At the rear end of a motor's stator, one part has to insulate the twelve teeth under their coils, hold the coils' 24 wire ends and carry their terminals. Heights are from the stack's end face, angles from a tooth.

- Stack: teeth 7.5 wide, bore 50, slot floors flat, 41 from the axis at each tooth and 42.4 midway between teeth, peg holes of 2.1 at radius 42.6 at 0, 150 and 210°. Slot liners stand out 3 mm.
- Wire: 1.01 over its enamel. From each tooth two ends run outward at height 4, 4.5 to one side of its centre line and 7.6 to the other.
- Terminals: 1.24 x 3.24, pressed down over the wire at radius 42.6, feet at height 2.
- Circuit board: underside at height 14, with 2.1 holes at radius 42.6 at 60 and 210°.
- Housing: radius 46 at the stack, 47.5 from height 2.5.

Winding heat reaches 155 °C, and 200 °C briefly at assembly. 5,000 a year.

Twenty-four slots and pockets in exact places call for moulding. PPS with 40% glass stands the 200 °C and stays stiff under the terminals.

A wall 11 high stands on the yoke. It has twelve flats, 89 across, so every tooth has the same straight wall, 3.5 thick at its foot. Each wire end lies in a 1.1 mm slot that widens upward to catch it. Across the slot is a pocket of 1.2 x 3.2, which grips the terminal by 0.04.

Over each tooth a round arch bends the wire gently and is hollow beneath, with walls of 1.2. A cheek, 9 high, keeps the end turns out of the rotor's bore.

Three pegs below place the part on the stack. Two posts rise to height 14 and end in 2 mm pegs that set the board's angle. The mould opens along the axis, with 0.6° of draft on the ring.

CAD program (CadQuery, mm):

```python
"""Terminal insulator. It has a slot for each wire's end, across it a pocket for the terminal, and two posts that clock the circuit board."""

from math import cos, radians, sin, tan
import cadquery as cq

RELIEF_R = 5
POCKET_DRAFT = 3
SHEET, SHEETS = 0.5, 220  # with their bonding varnish
STACK = SHEET * SHEETS
TEETH = 12
TOOTH_PITCH = 360 / TEETH
TOOTH_W = 7.5
SLOT_AT = 41
PEG_AT = 42.6
PEG_D = 2
PEG_H = 2
STACK_PEGS = (0, 150, 210)
FILM, FILM_OVER = 0.25, 3
INSULATOR_D, INSULATOR_H, INSULATOR_WALL, INSULATOR_DRAFT, CHEEK_H = 89, 11, 1.2, 0.6, 9
WIRE, ENAMEL, WIRE_PITCH, BULGE, CLIMB = 0.95, 0.03, 1.03, 1.7, 0.6
COIL_ROWS = 13
LAYERS = [range(COIL_ROWS)[::-1], range(1, COIL_ROWS), range(5, COIL_ROWS)[::-1], range(8, COIL_ROWS)]  # 37 turns, which leave a lane of 3 for a needle of 2.5
LAST_ROW = SLOT_AT - FILM - WIRE_PITCH / 2
FIRST_ROW = LAST_ROW - (COIL_ROWS - 1) * WIRE_PITCH
FIRST_LAYER = TOOTH_W / 2 + FILM + WIRE_PITCH / 2
WIRE_BEND = 1
WIRE_SLOT = 1.1
TERMINAL_AT = 42.6
TERMINAL_W = 3.2
TERMINAL_T = 1.2
TERMINAL_FOOT = 2
TERMINAL_SEAT = 2.8
BOARD_LIFT = 14
BOARD_PEGS, POST_D = (60, 210), 3


def polar(r, angle):
    return r * cos(radians(angle)), r * sin(radians(angle))


def lean(height, draft):
    return height * tan(radians(draft))


SLOT_HALF = TOOTH_PITCH / 2
CHEEK_AT = FIRST_ROW - WIRE_PITCH / 2 - 0.2
DOME_Z = FILM_OVER + FIRST_LAYER - WIRE_PITCH / 2 - TOOTH_W / 2


def yoke_corners(apothem):
    """Corners of a polygon with one flat behind each tooth."""
    corner = apothem / cos(radians(SLOT_HALF))
    return [polar(corner, SLOT_HALF + k * TOOTH_PITCH) for k in range(TEETH)]


def pegs(angles, z, bottom_r, top_r, height):
    cone = cq.Solid.makeCone(bottom_r, top_r, height, cq.Vector(0, 0, z), cq.Vector(0, 0, 1))
    return (
        cq.Workplane("XY")
        .pushPoints([polar(PEG_AT, a) for a in angles])
        .eachpoint(lambda loc: cone.moved(loc))
    )


def around(body):
    """The body repeated at every tooth."""
    shape = body.val()
    return cq.Workplane("XY").polarArray(0, 0, 360, TEETH).eachpoint(lambda loc: shape.moved(loc))


def arch_hollow():
    half = TOOTH_W / 2 - INSULATOR_WALL
    return (
        cq.Workplane("YZ", origin=(CHEEK_AT, 0, 0))
        .moveTo(half - 0.05, DOME_Z)
        .lineTo(half, 0)
        .lineTo(-half, 0)
        .lineTo(0.05 - half, DOME_Z)
        .threePointArc((0, DOME_Z + half - 0.1), (half - 0.05, DOME_Z))
        .close()
        .extrude(SLOT_AT - CHEEK_AT)
    )


def insulator():
    """A wall on the yoke, and over each tooth an arch for the wire and a cheek that keeps it from the bore."""
    arch = TOOTH_W / 2
    cheek = (
        cq.Workplane("XY")
        .center(CHEEK_AT - (INSULATOR_WALL + 0.3) / 2, 0)
        .rect(INSULATOR_WALL + 0.3, TOOTH_W - 0.2)
        .extrude(CHEEK_H, taper=1)
    )
    tooth = (
        cq.Workplane("YZ", origin=(CHEEK_AT - 0.5, 0, 0))
        .moveTo(-arch, 0)
        .lineTo(arch, 0)
        .lineTo(arch, DOME_Z)
        .threePointArc((0, DOME_Z + arch), (-arch, DOME_Z))
        .close()
        .extrude(SLOT_AT + 1 - CHEEK_AT)
        .union(cheek)
        .cut(arch_hollow())
    )
    corners = yoke_corners(INSULATOR_D / 2)
    outline = cq.Sketch().polygon(corners + corners[:1]).vertices().fillet(RELIEF_R)
    bore = (
        cq.Workplane("XY", origin=(0, 0, INSULATOR_H))
        .polyline(yoke_corners(SLOT_AT + lean(INSULATOR_H, INSULATOR_DRAFT)))
        .close()
        .extrude(-INSULATOR_H, taper=INSULATOR_DRAFT)
    )
    return (
        cq.Workplane("XY")
        .placeSketch(outline)
        .extrude(INSULATOR_H, taper=INSULATOR_DRAFT)
        .cut(bore)
        .union(around(tooth))
        .union(pegs(STACK_PEGS, -PEG_H, PEG_D / 2 - 0.1, PEG_D / 2, PEG_H))
    )


def coil_runs():
    """The straight runs of one coil in the order wound: (radial, across, z from, z to), with Z = 0 at the stack's front.
    The wire steps from row to row and from layer to layer at the front, where each layer bulges further."""
    rear = STACK + FILM_OVER
    places = [(layer, FIRST_ROW + row * WIRE_PITCH, FIRST_LAYER + layer * WIRE_PITCH) for layer, rows in enumerate(LAYERS) for row in rows]
    runs = []
    for (layer, r, t), (next_layer, next_r, next_t) in zip(places, places[1:]):
        front = -FILM_OVER - BULGE * (layer + CLIMB * (next_layer - layer))
        runs += [(r, t, rear, front), (next_r, -next_t, front, rear)]
    return runs


COIL_START, COIL_FINISH = (TERMINAL_AT, coil_runs()[0][1]), (TERMINAL_AT, coil_runs()[-1][1])
WIRE_Z = FILM_OVER + WIRE_BEND


def drafted_pocket(length, width, floor, draft):
    """A pocket with the given size at its floor, which widens toward the insulator's top."""
    height = INSULATOR_H - floor
    wider = 2 * lean(height, draft)
    return (
        cq.Workplane("XY", origin=(0, 0, INSULATOR_H))
        .rect(length + wider, width + wider)
        .extrude(-height, taper=draft)
    )


slot_floor = WIRE_Z - WIRE / 2 - ENAMEL
pocket = (
    cq.Workplane("XY", origin=(0, 0, TERMINAL_FOOT))
    .rect(TERMINAL_T, TERMINAL_W)
    .extrude(TERMINAL_SEAT)
    .union(drafted_pocket(TERMINAL_T, TERMINAL_W, TERMINAL_FOOT + TERMINAL_SEAT, INSULATOR_DRAFT))
    .union(drafted_pocket(INSULATOR_D - 2 * SLOT_AT, WIRE_SLOT, slot_floor, POCKET_DRAFT))
)

rear = insulator()
for end in (COIL_START, COIL_FINISH):
    rear = rear.cut(around(pocket.translate((*end, 0))))
rear = rear.union(pegs(BOARD_PEGS, INSULATOR_H, POST_D / 2, POST_D / 2 - 0.1, BOARD_LIFT - INSULATOR_H))
rear = rear.union(pegs(BOARD_PEGS, BOARD_LIFT, PEG_D / 2, PEG_D / 2 - 0.1, PEG_H))

result = rear
```
